Two telescopic tubes prop up the inclined section of a small conveyor. A bar across their tops makes them move as one, and its ends carry the pivots of two plates fixed to the conveyor. Positions are from the bar's middle.

- The tubes are 30 mm square with a 3 mm wall. They meet the underside square on at ±61 mm, and the bar closes their tops.
- Each end takes a pivot bush with a 25 mm round body, a 16 mm bore right through and a flange 28 mm square and 3 mm thick. The flanges' outer faces are 294 mm apart.
- An M6 set screw must reach each bush from the back, at ±132 mm.
- The conveyor presses towards the tubes with an estimated 410 N a side, 139 mm from the middle.
- With the bar on, the tubes must not trap liquid.
- It works indoors with some oil about, and 300 are needed a year.

The conveyor presses outside the two tubes, so the bar's ends work as short cantilevers. A 30 x 30 x 2 mm S355 tube is enough, sawn to 288 mm; the two bush flanges make up the 294 mm.

Its 26 mm bore takes the bushes' 25 mm bodies. The flanges close the ends round the bushes' bores and leave a 1 mm step for the weld along each side, narrowing to 0.2 mm at the corners. The underside is as wide as the prop tubes, which are welded to it in a jig, but only its middle 24 mm is flat. The tubes' front and back walls stand over the bar's rounded edges, and the weld must fill the gap there.

Over each prop tube a 10 mm hole goes through the underside. Without it the tube would be blind at the top and hold liquid when the welded head is zinc plated. Through it the tube drains into the bar, which is open at the bushes' bores. That hole is also the bar's weakest section: 410 × (139 − 61) = 32 N m over 1.44 cm³ is 22 MPa.

Two 7 mm holes in the back, 12 mm from the ends, let the M6 set screws pass through to the bushes.

The model, in OpenSCAD:

```openscad
// Head bar.

$fn = 96;

WALL = 2;
INSIDE_R = 1;
PLUG_OUT = 3;
PROP_Y = 61;
INNER = 30;  // side of the bar, and of the prop tubes
VENT_D = 10;
PLATE_Y = 152;
PLATE_T = 3;
BUSH_L = 30;
COLLAR_L = 2;
BAR_L = 2 * (PLATE_Y - PLATE_T - COLLAR_L - PLUG_OUT);
SET_Y = PLATE_Y - PLATE_T - COLLAR_L - BUSH_L / 2;
SET_HOLE = 7;
SIDES = [1, -1];  // left (+y), right
EPS = 0.01;

module rounded_square(w, h, r) {
    offset(r = r)
        square([w - 2 * r, h - 2 * r], center = true);
}

module tube(w, h, length, wall = WALL) {
    linear_extrude(length, center = true)
        difference() {
            rounded_square(w, h, wall + INSIDE_R);
            rounded_square(w - 2 * wall, h - 2 * wall, INSIDE_R);
        }
}

// Hole up along +z from a mouth at the origin.
module drill(d, depth) {
    translate([0, 0, -EPS])
        cylinder(d = d, h = depth + EPS);
}

module bar() {
    difference() {
        rotate([90, 0, 0])
            tube(INNER, INNER, BAR_L);

        for (s = SIDES) {
            translate([0, s * PROP_Y, -INNER / 2])
                drill(VENT_D, 3 * WALL);
            translate([INNER / 2, s * SET_Y, 0])
                rotate([0, -90, 0])
                    drill(SET_HOLE, 3 * WALL);
        }
    }
}

bar();
```
